For transport, two ropes steady the top of a router's tall control cabinet, and each needs an anchor on the roof's edge. Datum: the outer face of the roof's turned-down lip, and the underside of the roof sheet.

- Welded to the lip, which is flat from -3 down to -75.
- A rope or shackle of up to 12 pulls outward, above the roof. The cabinet weighs 300 kg; at half its weight sideways, each rope takes about 370 N.
- In use the machine's head passes 84 in front of the lip, so the anchor must stay within that.
- It stays on the machine for later moves.
- 240 a year.

A strip of S235, 40 mm wide and 4 mm thick, does this with one fold. It is cut by laser with its hole and bent at an inside radius of 4 mm.

The flat leg lies on the lip, is welded to it along its edges and runs on down to -130 mm. The hole is 14 mm, for the 12 mm shackle, and sits 14 mm up, just above the roof. The lip backs the strip from -3 mm, so the lever is only 17 mm: 370 x 17 / (40 x 4² / 6) = 59 MPa.

At 35 mm up the strip bends outward, and its end reaches 47 mm from the lip. That leaves 37 mm to the passing head.

The model, in OpenSCAD:

```openscad
// Roof hook.

$fn = 96;

eps = 0.01;

t = 4;             // sheet thickness
r = t;             // inside bend radius
width = 40;
tip = [45, 60];
bend = [0, 35];    // outer corner of the bend, before rounding
foot = [0, -130];

hole_d = 14;       // for the transport ropes
hole_z = 14;

lean = atan2(tip.y - bend.y, tip.x - bend.x);
centre = bend + (r + t) * [1, -tan((90 - lean) / 2)];

function arc(c, radius, a0, a1, steps = 24) =
    [for (i = [0 : steps])
        let (a = a0 + (a1 - a0) * i / steps)
        c + radius * [cos(a), sin(a)]];

module profile() {
    polygon(concat(
        [tip],
        arc(centre, r + t, 90 + lean, 180),
        [foot, foot + [t, 0]],
        arc(centre, r, 180, 90 + lean),
        [tip + t * [sin(lean), -cos(lean)]]
    ));
}

module hook() {
    difference() {
        rotate([90, 0, 0])
            linear_extrude(height = width, center = true)
                profile();

        // for the transport ropes
        translate([-eps, 0, hole_z])
            rotate([0, 90, 0])
                cylinder(d = hole_d, h = t + 2 * eps);
    }
}

hook();
```
